We need the outer body of a six-armed drone. It keeps drizzle and dust off packs and electronics; an inner metal frame takes the flight loads.

Datum: the vertical axis and the arm plane, z = 0, nose toward −y.
- Six metal sleeves, 53.5 mm across and 41 long, are bonded in at 60° steps. Their 57 mm flanges stop at radius 307.
- The frame's floor plate lies inside at z = −69. Its ribs are 67 deep at radius 151 and ±24 high at 242. Gear rails start below at −71.5.
- Battery packs drop in from above; their corners lie 167 from the axis. The deck under them goes in the same way, and reaches 170 from the axis.
- A flat ring, outer radius 178, is bonded on top at z = 79. It carries rubber bumpers, 19 across, at y = ±167.5.
- The lid's skirt has an inside radius of 189 at z = 66, and a lip seal needs about 5.5 of gap there. A peg under the lid, 12 across, comes down to z = 71 at x = 30, y = −157.
- Four frame posts, 8 across, pass the belly at x = ±95, y = ±105. Ten 6 mm bushes for the frame's screws are pressed into it: six at radius 130, in line with the arms, and four at x = ±30, y = ±30.
- On the belly's centre line sit an M12 socket at y = −93, a vent with a 6 mm hole at y = 92 and an M7 switch at y = 124.
- Nose and tail each carry a latch on two bonded inserts, 4.2 across, at z = 49.5 and 40.1. The tail also has an M8 lamp at z = −34.
- Four antennas have SMA jacks, 6.35 across, on flat seats: two stand at x = ±224, z = 47, and two hang at (258, 9) and (−258, −9), z = −29.5.

Propeller tips pass 444 from the axis. We build 80 a year.

The body is hollow, with six stubs, and carries little load. At 80 a year I want a mould that bears no pressure, so I mould it rotationally in PA6, in one closed piece with a 2 mm wall, and cut the openings afterwards. A body made of two formed halves would have a seam through every stub.

The moulded wall varies by about a fifth, so I don't trust it for a fit. Each 57 mm stub is bored to 53.8 for 60 mm, which leaves 0.15 of glue round the sleeve. The stubs flare from 57 mm to about 140 wide and 100 high where they meet the body, which gives the ribs their room.

The top opening has a radius of 172, 5 mm clear of the packs' corners and 2 mm clear of the deck. It is cut flat at y = ±157, so that a ledge remains under each bumper. Below the lid's skirt the wall steps in to a radius of 183.5. That makes the seal's gap, and the step slopes outward so that water drains.

The part in CadQuery (millimetres):

```python
"""Body shell."""

import math
import cadquery as cq

ARMS, ARM_STEP = 6, 60
GLUE = 0.15  # bond line
SHELL_WALL = 2
BELLY, WAIST, RIM = -71, 10, 79
BELLY_R, WAIST_R = 197, 208
OPENING_R, OPENING_FLAT = 172, 157  # the deck and four packs pass it
SHOULDER_ANGLE = 20
COAMING_STEP, COAMING_R, COAMING_FOOT, COAMING_DRAFT = 63, 183.5, 64.5, 4  # the shell steps in under the lid's skirt, and the step drains outward
STEP_R = WAIST_R - (COAMING_STEP - WAIST) * math.tan(math.radians(SHOULDER_ANGLE))
RIM_R = COAMING_R - (RIM - COAMING_FOOT) * math.tan(math.radians(COAMING_DRAFT))
HULL = [(0, BELLY), (BELLY_R, BELLY, 30), (WAIST_R, WAIST, 90), (STEP_R, COAMING_STEP, 4), (COAMING_R, COAMING_FOOT, 3), (RIM_R, RIM, 4), (0, RIM)]
STUB_END, STUB_D, STUB_BLEND = 307, 57, 15
STUB_BORE, STUB_BORE_L = 53.8, 60  # bored through to the flare, since the moulded wall varies by a fifth
FLARE = [(175, 87, 58), (185, 78, 54), (195, 69, 50), (205, 60, 45.5), (215, 51, 41), (225, 42.5, 36.5),
         (235, 35.5, 32.5), (245, 31, 30), (255, 29, 28.8), (265, STUB_D / 2, STUB_D / 2)]  # radius, half width, half height
PAD_FROM, PAD_END, PAD_W, PAD_TOP, PAD_EDGE = 180, 245, 44, 47, 6
MAST_X, ROD_X = 224, 258
ROD_Y, ROD_SEAT, ROD_PAD_D = 9, 29.5, 16  # a flat seat beside the rib
SMA_HOLE = 6.5
SWITCH_Y, SWITCH_HOLE = 124, 7.2
VENT_Y, VENT_HOLE = 92, 6
LAMP_Z = -34
LAMP_D = 8
LIMITER_D = 6
PAYLOAD_SOCKET_Y = -93
PAYLOAD_SOCKET_D = 12
PEG_AT = (30, -OPENING_FLAT)
PEG_NOTCH = 13
LATCH_Z = 57
LATCH_SCREWS = (-8, -18)
INSERT_D = 4.2
FOOT_SCREW = 130
POST_Y = 105
POST_PILOT = 8
BOARD_SCREW = 30
RAIL_X = 95


def outline(corners):
    """The closed profile through the corners, each but the first and last rounded by its radius."""
    profile = cq.Workplane("XZ").moveTo(*corners[0])
    for before, (x, y, radius), after in zip(corners, corners[1:], corners[2:]):
        here = cq.Vector(x, y)
        back, on = ((cq.Vector(*q[:2]) - here).normalized() for q in (before, after))
        half = math.acos(back.dot(on)) / 2
        leg = radius / math.tan(half)
        start, end = here + back * leg, here + on * leg
        middle = here + (back + on).normalized() * (radius / math.sin(half) - radius)
        profile = profile.lineTo(start.x, start.y).threePointArc((middle.x, middle.y), (end.x, end.y))
    return profile.lineTo(*corners[-1]).close()


def inset(corners, wall):
    """An open run of corners, moved to its left by wall."""
    moved = []
    for a, b, c in zip([None] + corners, corners, corners[1:] + [None]):
        ways = [(cq.Vector(*q[:2]) - cq.Vector(*p[:2])).normalized() for p, q in ((a, b), (b, c)) if p and q]
        first, last = (cq.Vector(-way.y, way.x) for way in (ways[0], ways[-1]))
        at = cq.Vector(*b[:2]) + (first + last) * (wall / (1 + first.dot(last)))
        moved.append((at.x, at.y, *[r - math.copysign(wall, first.cross(last).z) for r in b[2:]]))
    return moved


def around(part, count):
    """Copies of a part, evenly turned about the body's axis."""
    shape = part.val()
    return cq.Workplane("XY").polarArray(0, 0, 360, count).eachpoint(lambda place: shape.moved(place))


def flank(radius, height, angle, z):
    """The tangent plane at height z on the nose side of a cone through (radius, height)."""
    lean = math.radians(angle)
    return cq.Plane(origin=(0, -radius + (z - height) * math.tan(lean), z), xDir=(1, 0, 0),
                    normal=(0, -math.cos(lean), math.sin(lean)))


def hull(wall=0, end=STUB_END):
    """The body's skin as a solid, or the room that lies wall inside it."""
    sections = []
    for k, (x, *halves) in enumerate(FLARE):
        before, after = FLARE[max(k - 1, 0)], FLARE[min(k + 1, len(FLARE) - 1)]
        lean = [math.hypot(1, (after[i] - before[i]) / (after[0] - before[0])) if k < len(FLARE) - 1 else 1 for i in (1, 2)]
        sections.append(cq.Workplane("YZ", origin=(x, 0, 0)).ellipse(halves[0] - wall * lean[0], halves[1] - wall * lean[1]).val())
    tube = cq.Workplane("YZ", origin=(FLARE[-1][0], 0, 0)).circle(STUB_D / 2 - wall).extrude(end - FLARE[-1][0])
    stub = cq.Workplane(obj=cq.Solid.makeLoft(sections)).union(tube)

    pad = (
        cq.Workplane("XY", origin=((PAD_FROM + PAD_END) / 2, 0, WAIST))
        .rect(PAD_END - PAD_FROM - 2 * wall, PAD_W - 2 * wall)
        .extrude(PAD_TOP - WAIST - wall)
        .edges("|Z").fillet(10 - wall)
        .faces(">Z").edges().fillet(PAD_EDGE - wall)
    )
    seat = (
        cq.Workplane("XY", origin=(ROD_X, ROD_Y, wall - ROD_SEAT))
        .circle(ROD_PAD_D / 2 - wall)
        .extrude(ROD_PAD_D)
        .faces("<Z").edges().fillet(2.5 - wall)
    )

    skin = (
        outline(inset(HULL, wall))
        .revolve(360, (0, 0, 0), (0, 1, 0))
        .rotate((0, 0, 0), (0, 0, 1), ARM_STEP / 2)
        .union(around(stub, ARMS))
    )
    skin = (
        skin.edges("%BSPLINE")
        .filter(lambda e: math.hypot(e.positionAt(0.5).x, e.positionAt(0.5).y) < WAIST_R)
        .fillet(STUB_BLEND + wall)
    )
    return skin.union(around(pad, 2)).union(around(seat, 2))


def opening():
    """Round, but for a ledge under each bumper; the one at the nose is notched for the lid's peg."""
    rim = cq.Workplane("XY", origin=(0, 0, RIM))
    notch = rim.center(*PEG_AT).circle(PEG_NOTCH / 2).extrude(1.5 * SHELL_WALL, both=True)
    return (
        rim.circle(OPENING_R).extrude(1.5 * SHELL_WALL, both=True)
        .intersect(cq.Workplane("XY", origin=(0, 0, RIM)).box(2 * WAIST_R, 2 * OPENING_FLAT, 4 * SHELL_WALL))
        .edges("|Z").filter(lambda e: abs(e.Center().y) > OPENING_FLAT - 1).fillet(20)
        .union(notch)
    )


def drills(plane, points, d):
    """Cutters for holes through the wall at points of a plane."""
    return cq.Workplane(plane).pushPoints(points).circle(d / 2).extrude(2 * SHELL_WALL, both=True)


def square(x, y):
    return [(x, y), (-x, y), (-x, -y), (x, -y)]


shell = hull().cut(hull(SHELL_WALL, STUB_END + 1)).cut(opening())

bore = cq.Workplane("YZ", origin=(STUB_END, 0, 0)).circle(STUB_BORE / 2).extrude(-STUB_BORE_L)
shell = shell.cut(around(bore, ARMS))

UNDER = cq.Plane(origin=(0, 0, BELLY))
LIMITERS = [(FOOT_SCREW * math.cos(math.radians(ARM_STEP * k)), FOOT_SCREW * math.sin(math.radians(ARM_STEP * k))) for k in range(ARMS)]
LIMITERS += square(BOARD_SCREW, BOARD_SCREW)
for points, d in (
    (square(RAIL_X, POST_Y), POST_PILOT + 2 * GLUE),
    (LIMITERS, LIMITER_D - 0.1),
    ([(0, SWITCH_Y)], SWITCH_HOLE),
    ([(0, VENT_Y)], VENT_HOLE),
    ([(0, PAYLOAD_SOCKET_Y)], PAYLOAD_SOCKET_D + 0.2),
):
    shell = shell.cut(drills(UNDER, points, d))

MASTS = [(MAST_X, 0), (-MAST_X, 0)]
RODS = [(ROD_X, ROD_Y), (-ROD_X, -ROD_Y)]
shell = shell.cut(drills(cq.Plane(origin=(0, 0, PAD_TOP)), MASTS, SMA_HOLE))
shell = shell.cut(drills(cq.Plane(origin=(0, 0, -ROD_SEAT)), RODS, SMA_HOLE))

LATCH_AT = flank(WAIST_R, WAIST, SHOULDER_ANGLE, LATCH_Z)
latch_holes = drills(LATCH_AT, [(0, u) for u in LATCH_SCREWS], INSERT_D + 2 * GLUE)
shell = shell.cut(latch_holes).cut(latch_holes.rotate((0, 0, 0), (0, 0, 1), 180))

LAMP_AT = flank(WAIST_R, WAIST, math.degrees(math.atan2(BELLY_R - WAIST_R, WAIST - BELLY)), LAMP_Z)
shell = shell.cut(drills(LAMP_AT, [(0, 0)], LAMP_D + 0.2).rotate((0, 0, 0), (0, 0, 1), 180))

result = shell
```
